Loose cables hang above a running belt in our robot's outer arm, and they must never reach it. Design a guard that also carries a small circuit board.

Datum: the axis of a 60 mm square motor that stands up through the guard, with x along the arm. The motor can shift 3 mm either way in x. Above the guard its sockets stand out to y = 33, and the guard is lowered over them. Four posts with M4 threads end at one level, 9 mm above the belt, at x = -22 and x = 67.3, y = ±59. The belt's two runs pass along x at y = ±33 to ±38. The board is 36 mm in x by 56 mm in y, centred at x = 54.8, and its four standoffs need Ø4.2 holes at ±14 and ±24 mm from its centre.

Room: side walls at y = ±64, a bracket at x = 77 that can come 3 mm nearer, and a clamp at x = -64. Two thin leads pass down between guard and walls, at about x = 7, y = -52 and x = 51, y = 53. Loads are cables and board only. 400 a year.

All supports end at one level, so a flat plate does the job: 2 mm DC01, laser cut and zinc plated, with no bends.

The plate runs from x = -46 to 73 and is 96 mm wide, so it reaches 10 mm past the belt on each side. Only at the posts do 12 mm wide ears go out to y = ±63, just inside the walls. Between the ears the sides stay open for the two leads. At the bracket end, 1 mm remains when that has moved its full 3 mm.

The motor comes through a 70 x 68 mm window. Along x it has 5 mm on each side, of which adjustment uses 3. Across the arm it has 4 mm, of which the sockets take 3. The strips beside the window are 14 mm wide and cover the belt's runs, but for the tips of some teeth.

The board's four Ø4.2 holes fall on the solid part between window and edge. The outer two lie only 4.5 mm from the edge, where pressed-in M3 standoffs want about 6 mm. The plate can't grow by the missing 1.5 mm, as only 1 mm is left at the bracket. So I have a steel bar clamped against that edge while these two are pressed in; without it, the edge would bulge toward the bracket. The edge is straight, so one plain bar backs both. The post holes are Ø4.5, and all corners are rounded to 4 mm.

The model, in build123d:

```python
"""Belt guard. Keeps loose cables off the belt, here LIFT_BELT.

The origin is the joint at the arm's root, so the brief's datum, the motor's axis, lies at x = ROLL_X = -211.8. z = 0 is the underside.
"""

import math
from collections import namedtuple
from build123d import *

LINK = 400  # from the origin to the axis of the belt's first pulley
CLEARANCE = {3: 3.4, 4: 4.5, 5: 5.5, 6: 6.6, 8: 9}
SHEET = 2


def both_sides(*points):
    """Each point and its twin across the middle plane."""
    return [(x, side * y) for x, y in points for side in (-1, 1)]


BOARD_INSET = 4
STANDOFF_D = 4.2
Belt = namedtuple("Belt", "first second teeth z width")
LIFT_BELT, ROLL_BELT, IDLER_BELT = Belt(48, 44, 165, 81.5, 15), Belt(60, 20, 85, 20, 20), Belt(60, 18, 74, 50, 12)
BELT_PITCH = 5


def pitch_radius(teeth):
    return BELT_PITCH * teeth / (2 * math.pi)


def centres(belt):
    """The distance between the pulleys at which the belt is taut."""
    r1, r2, c = pitch_radius(belt.first), pitch_radius(belt.second), BELT_PITCH * belt.teeth / 3
    for _ in range(12):
        a = math.asin((r1 - r2) / c)
        c = (BELT_PITCH * belt.teeth - r1 * (math.pi + 2 * a) - r2 * (math.pi - 2 * a)) / (2 * math.cos(a))
    return c


LIFT_X = -LINK + centres(LIFT_BELT)
IDLER_X = -LINK + centres(ROLL_BELT)
ROLL_X = IDLER_X + centres(IDLER_BELT)
LIFT_PLATE_DX, ROLL_PLATE_DX = 42, 22  # along x, from each of two motors' axes to its pair of posts
GUARD_POSTS = both_sides((LIFT_X - LIFT_PLATE_DX, 59), (ROLL_X - ROLL_PLATE_DX, 59))
GUARD_HALF, GUARD_EAR, GUARD_WINDOW = 48, (12, 63), (70, 68)
GUARD_X = (-258, GUARD_POSTS[0][0] + GUARD_EAR[0] / 2)
BRAKE_BOARD, BRAKE_BOARD_X = (56, 36), -157
UP = Rot(0, 0, 0)


def spots(points, z, way=UP):
    """Places on a level face that looks up or down."""
    return [Pos(x, y, z) * way for x, y in points]


def half_section(*points):
    """A sketch of (radius, z) points, to revolve about z."""
    with BuildSketch(Plane.XZ) as sketch:
        with BuildLine():
            Polyline(*points, close=True)
        make_face()
    return sketch.sketch


def turned(*points):
    with BuildPart() as part:
        revolve(half_section(*points), Axis.Z)
    return part.part


def sink(places, *steps):
    """Cuts a hole of (radius, depth) steps at each place."""
    tool = turned((0, 0), *[(r, -depth) for r, depth in steps], *([(0, -steps[-1][1])] if steps[-1][0] else []))
    with Locations(*places):
        add(tool, mode=Mode.SUBTRACT)


def plain_holes(places, d, depth):
    sink(places, (d / 2, 0), (d / 2, depth))


def board_holes(size, centre=(0, 0)):
    return [(centre[0] + x, centre[1] + y) for x, y in both_sides(*[(way * (size[0] / 2 - BOARD_INSET), size[1] / 2 - BOARD_INSET) for way in (-1, 1)])]


GUARD_BOARD_HOLES = [(BRAKE_BOARD_X - y, x) for x, y in board_holes(BRAKE_BOARD)]  # a bar backs the near edge while the outer two standoffs are pressed in


def guard_plan():
    with BuildSketch() as plan:
        with Locations((sum(GUARD_X) / 2, 0)):
            Rectangle(GUARD_X[1] - GUARD_X[0], 2 * GUARD_HALF)
        with Locations(*[(x, 0) for x, _ in GUARD_POSTS[::2]]):
            Rectangle(GUARD_EAR[0], 2 * GUARD_EAR[1])
        with Locations((ROLL_X, 0)):
            Rectangle(*GUARD_WINDOW, mode=Mode.SUBTRACT)
        fillet(plan.vertices(), 4)
        with Locations(*GUARD_POSTS):
            Circle(CLEARANCE[4] / 2, mode=Mode.SUBTRACT)
    return plan.sketch


with BuildPart() as part:
    extrude(guard_plan(), SHEET)
    plain_holes(spots(GUARD_BOARD_HOLES, SHEET), STANDOFF_D, SHEET)

result = part.part
```
